Background: a servo hangs through a window in a robot's elbow wall and drives a belt. This piece carries the servo and lets a fitter tighten the belt. Origin on the servo's axis; the belt pulls toward -y.

Requirements
1. Servo behind the piece: 80 mm square flange, 70 mm spigot 3 mm high, four 6.6 mm holes on a 90 mm circle at 45°.
2. Wall: window 88 mm square, M5 threads at (±52, ±14).
3. Adjustment of 2 mm each way along y.
4. Belt pull up to 300 N, 30 mm in front of the wall.
5. A cover closes over it. On the +y side its inner wall follows arcs of 17 mm radius round (±45, 13.6) and (±28, 30.6).
6. Servo and piece go in together from outside.
7. 300 a year.

The servo has to pass the window while its carrier bridges it, so a flat plate is enough. It is 120 mm across x and bears on 16 mm of wall at each side. Along y it is only 84 mm. The window leaves the servo 4 mm each way, so servo and plate slide together.

Four slots, 9.5 × 5.5 mm, give the M5 screws 2 mm each way. The plate's corners are cut back in two steps, because the cover's rounded wall would foul a plain rectangle, most of all with the belt at full tension.

It is 6 mm steel. The servo's M6 screws come from behind and thread straight into it for one diameter; aluminium would want a longer thread and a thicker plate.

The laser cuts outline and slots. The 70 mm seat is then milled, since it centres the servo, and the threads are made in the same clamping. The plate's back must be flat and free of burrs: servo flange and wall both bear on it, and that sets the servo square to the belt. Zinc plating keeps rust off, with fits and threads masked.

The model, in CadQuery:

```python
"""J4 motor plate."""

import math
import cadquery as cq

CLEAR = {5: 5.5}
LEAD = 0.5  # lead-in chamfer of seats and spigots
MIDDLE = (0, 0)


def polar(radius, angle, centre=MIDDLE):
    return centre[0] + radius * math.cos(math.radians(angle)), centre[1] + radius * math.sin(math.radians(angle))


def outline(circles):
    """The closed band laid counter-clockwise round circles (u, v, radius)."""
    normals = []
    for (u, v, r), (s, t, q) in zip(circles, circles[1:] + circles[:1]):
        normals.append(math.degrees(math.atan2(t - v, s - u) - math.acos((r - q) / math.hypot(s - u, t - v))))
    u, v, r = circles[0]
    band = cq.Workplane("XY").moveTo(*polar(r, normals[-1], (u, v)))
    for k, (u, v, r) in enumerate(circles):
        before, after, (s, t, q) = normals[k - 1], normals[k], circles[(k + 1) % len(circles)]
        band = band.threePointArc(polar(r, before + (after - before) % 360 / 2, (u, v)), polar(r, after, (u, v)))
        band = band.lineTo(*polar(q, after, (s, t)))
    return band.close()


# AC servo motor 80 frame
CIRCLE = 90
SCREW = 6
SPIGOT = 70

MOTOR_PLATE = (98, 66, 6)
PLATE_SLOTS = (104, 28)
PLATE_RIMS = [(side * u, side * v, r) for side in (1, -1) for u, v, r in ((52, 16, 8), (33, 33, 9), (-33, 33, 9), (-52, 16, 8))]

result = (
    outline(PLATE_RIMS)
    .extrude(MOTOR_PLATE[2])
    .faces(">Z").workplane(origin=(0, 0, 0))
    .rarray(*PLATE_SLOTS, 2, 2)
    .slot2D(9.5, CLEAR[5], 90)  # 2 mm each way to tension the belt
    .cutThruAll()
    # motor spigot seat, with its lead-in on the motor side
    .faces(">Z").workplane(origin=(0, 0, 0))
    .hole(SPIGOT)
    .faces("<Z").edges(cq.selectors.RadiusNthSelector(-1))
    .chamfer(LEAD)
    # tapped through for the motor screws
    .faces(">Z").workplane(origin=(0, 0, 0))
    .polarArray(CIRCLE / 2, 45, 360, 4)
    .hole(SCREW)
)
```
